Cables run through the middle of a robot's shoulder drive, inside a rotor that spins at up to 2,600 rpm. We need something between them that turns with the slow output. It also brings the output's angle to an encoder at the back.

Along the axis from z = 0, output positive, in mm: the output ring has an 18.04 bore from z = 19.5 to a shoulder at z = 31, beyond which its bore is 16. The rotor's bore is 20, from z = -0.5 to -57.5. A lip seal in the rotor, made for an 18 shaft, runs on your part near z = 1.5 and holds back gear grease. The encoder's ring, bore 17.98, is pressed on from the back; its seat spans z = -58.5 to -61.7, and it is set flush with the motor's own encoder ring. Cable plugs need a clear 15. Make 1,600 a year.

The seal fixes 18 mm outside, which leaves 1 mm to the spinning rotor. A 16 mm bore continues the output ring's bore without a step, passes the plugs and leaves a 1 mm wall.

The lip rubs at π × 0.018 × 2,600 / 60 = 2.5 m/s, which would wear a groove in aluminium or soft steel. So the tube is 420 stainless, turned, hardened and ground outside.

It is 92 mm long, from the shoulder at z = 31 to z = -61, and is bonded over 11.5 mm in the output ring. The other end hangs free for 80 mm, yet 10 N sideways from the cables bends it by less than 0.01 mm, so the encoder ring stays true if the tube is bonded true. The 18.04 bore alone doesn't see to that: its 0.04 mm of play over 11.5 mm would let the free end lie 0.3 mm off the axis. So a jig centres that end on the output ring's axis until the adhesive has cured.

The tube stops 0.7 mm short of the end of the encoder ring's seat, so its length doesn't decide where that ring sits. A 0.5 mm long taper at this end leads it through the seal without cutting the lip.

CAD program (CadQuery, mm):

```python
"""Cable tube 85."""

import cadquery as cq

LEAD = 0.5  # lead-in chamfers

spline_h, roller_h, ring_h = 9, 16, 8
shield_h, carrier_h = 4, 6
stator_l = 27
rear_h = 4
brake_h = 12
tube_r, tube_bore_r = 9, 8

# Where the faces of a drive lie along its axis.
top = spline_h + roller_h + ring_h
flange = -shield_h - carrier_h
stator = flange - 0.5
wall = stator - stator_l - 1
brake = wall - rear_h - 2
tail = brake - brake_h

start, end = tail - 4.5, top - 2

# The encoder's end leads into the shaft seal.
tube_skin = [(tube_r - 0.25, start), (tube_r, start + LEAD), (tube_r, end)]

result = (
    cq.Workplane("XZ")
    .polyline([*tube_skin, (tube_bore_r, end), (tube_bore_r, start)])
    .close()
    .revolve(360, (0, 0, 0), (0, 1, 0))
)
```
